A lift carriage is pulled up and down by a toothed belt, 15 mm wide, with up to 60 N. The belt runs in front of the carriage's 10 mm plate, and something must bridge the gap so that the belt can be clamped to it.

The datum is the belt's centre line, level with the middle of the clamp. The belt's smooth back is 25 mm in front of the carriage plate. From the other side a bought toothed plate, 33 mm wide, 40 mm high and 8 mm thick, presses on the belt's teeth. It has four M4 threads, 25 mm apart across and 24 mm in height, and the carriage plate has clearance holes to match. A flat spring passes 22 mm to the left of the datum, and a rail carriage 32 mm to the right. One per machine, so 100 a year.

The gap fixes the depth at 25 mm, and the clamp needs a flat, unyielding face behind the whole belt. Four separate sleeves would leave the belt's back unsupported between them, so I fill the space with a solid block.

It is aluminium flat bar, sawn to 34 x 40 mm and drilled in a jig. The face covers the toothed plate, with half a millimetre to spare at each side. It stays 5 mm clear of the spring and 15 mm clear of the rail carriage.

Four plain 4.5 mm holes let M4 x 45 screws run from behind the carriage plate, through the block, into the toothed plate. One set of screws clamps the belt and fixes the block, which needs no threads of its own.

The belt pulls about 26 mm in front of the carriage: 60 N x 26 mm = 1.6 N m. Over the 24 mm between the screw rows that is 65 N, shared by two screws.

The part in build123d (millimetres):

```python
"""Clamp block. x points right, y back to the carriage plate, whose front face is y = 0, and z up; the brief's datum lies at x = -56, z = -0.5."""

from build123d import *

LIFT_BELT_X = -56
CLAMP_X, CLAMP_Z, CLAMP_T, CLAMP_HOLES = (-73, -39), (-20.5, 19.5), 25, (25, 24)
CLAMP_MID = sum(CLAMP_Z) / 2
AFT = (0, 1, 0)
UNDER = (Align.CENTER, Align.CENTER, Align.MAX)
CLEAR = {2.5: 2.9, 3: 3.4, 4: 4.5, 5: 5.5, 6: 6.6, 8: 9, 10: 11}
CUT = Mode.SUBTRACT


def facing(way, points):
    """Places at the points, with z pointing the given way."""
    return [Plane(origin=p, z_dir=way).location for p in points]


def grid(dx, dy, at=(0, 0)):
    return sorted({(at[0] + i * dx / 2, at[1] + j * dy / 2) for i in (-1, 1) for j in (-1, 1)})


def block(x, y, z, mode=Mode.ADD):
    with Locations((sum(x) / 2, sum(y) / 2, sum(z) / 2)):
        Box(abs(x[1] - x[0]), abs(y[1] - y[0]), abs(z[1] - z[0]), mode=mode)


def holes(places, d, depth):
    with Locations(*places):
        Cylinder(d / 2, depth, align=UNDER, mode=CUT)


CLAMP_SCREWS = grid(*CLAMP_HOLES, (LIFT_BELT_X, CLAMP_MID))

with BuildPart() as clamp:
    block(CLAMP_X, (-CLAMP_T, 0), CLAMP_Z)
    holes(facing(AFT, [(x, 0, z) for x, z in CLAMP_SCREWS]), CLEAR[4], CLAMP_T)

result = clamp.part
```
